When power fails, a servo motor's brake closes: springs push a moving plate away from an electromagnet and onto a friction ring. Design that plate. From the brake's axis, the magnet's inner pole runs from 41 to 47.5 mm radius and its outer pole from 61.5 to 74. Six springs, 9.5 mm across, press with 234 N each at 67.5 mm radius. Midway between every second pair stands a fixed post, 10 mm across, at the same radius; these three posts guide the plate and stop it turning. The friction ring on the far side covers 48.5 to 61.5 mm and puts up to 35 N m into the plate. The stroke is 0.2 mm. A hub 71 mm across turns in the middle, and the housing leaves room out to 77 mm radius. Production is 8,000 a year.

The plate has to carry magnetic flux as well as force, so it is mild steel, S235. It is 7.8 mm thick: where flux leaves the inner pole, its section is 2π × 47.5 × 7.8 = 2,330 mm², more than the pole's 1,810 mm², so the plate doesn't choke the magnet.

It is 147 mm across, which covers all six springs, and the 78 mm bore clears the hub by 3.5 mm.

Three open notches, 10.2 mm wide, slide on the posts. The 0.2 mm play keeps the plate free to move, at the price of a slight rock. Each post takes only 35 / 0.0675 / 3 = 173 N. The notches end at 62.4 mm radius, just outside the friction ring, so its whole face bears.

Blanking gives the outline, notches and bore. Both faces are then ground flat, because a 0.2 mm stroke leaves no room for a bent plate, and nickel guards against rust.

The model, in CadQuery:

```python
"""Armature. Its three notches slide on the spacers, which take the torque."""

import math
import cadquery as cq

BRAKE_D = 148
BRAKE_TURN = -7
BRAKE_PCD = 135
ARMATURE_T = 7.8
PLATE_BORE = 78
SPACER_D = 10
SPACER_PLAY = 0.2


def polar(radius, angle):
    return radius * math.cos(math.radians(angle)), radius * math.sin(math.radians(angle))


SPACERS = [polar(BRAKE_PCD / 2, BRAKE_TURN + 30 + 120 * k) for k in range(3)]

notches = (
    cq.Workplane("XY")
    .polarArray(BRAKE_PCD / 2 + SPACER_D / 2, BRAKE_TURN + 30, 360, len(SPACERS))
    .slot2D(2 * SPACER_D + SPACER_PLAY, SPACER_D + SPACER_PLAY)
    .extrude(ARMATURE_T)
)

armature = (
    cq.Workplane("XY")
    .circle(BRAKE_D / 2 - 0.5)
    .circle(PLATE_BORE / 2)
    .extrude(ARMATURE_T)
    .cut(notches)
    .edges("|Z")
    .filter(lambda e: math.hypot(e.Center().x, e.Center().y) > BRAKE_D / 2 - 0.6 and abs(e.Center().y) > 1)
    .fillet(2)
)

result = armature
```
